- Holds one of the two tilt bearings of a camera ball under an aircraft.
- Bearing: 8 x 16 x 5 mm. It must slide in by hand, because the ball's two halves close over it from the sides.
- The ball's shell is sintered nylon. A boss 28 mm across surrounds the tilt axis, and can be given whatever pocket the sleeve needs.
- The tilt axis must end up 52 mm from a motor's axis, within a few hundredths, for the gears to mesh. The motor sits on a bracket inside the ball, which two 3 mm dowels locate in each half of the shell.
- Load: about 60 N per bearing at 8 g, with a ball of 1.5 kg.
- Rain and vibration; 24 a year.

A sintered bore is neither round nor true enough for a ball bearing, and nylon would wear under vibration. A turned aluminium ring gives the bearing a proper seat.

The bore is 16.02 mm, so the 16 mm bearing slides in when the halves close. The ring is 5 mm long, the same as the bearing, and 20 mm outside. That makes a 2 mm wall, stiff enough to turn without distorting, and leaves the nylon boss almost 4 mm around it.

The gear centres are set by how it is fitted, not by the print. The sleeve is bonded in a pocket 0.3 mm larger while a jig holds it on the axis, and the glue takes up the print's error. The shell's dowel holes are reamed in the same jig, so that the motor's bracket lies true to the sleeve. The edges have 0.3 mm chamfers, which lead the bearing in. The load of 60 N is small for any of this.

The model, in CadQuery:

```python
"""Bearing sleeve."""

import cadquery as cq

BEARING_SLEEVE = 20
BORE = 16.02
LENGTH = 5
EASE = 0.3

# a 688 bearing slides in; the two shells locate the ball between them
result = (
    cq.Workplane("XY")
    .circle(BEARING_SLEEVE / 2)
    .circle(BORE / 2)
    .extrude(LENGTH)
    .faces("<Z or >Z")
    .edges()
    .chamfer(EASE)
)
```
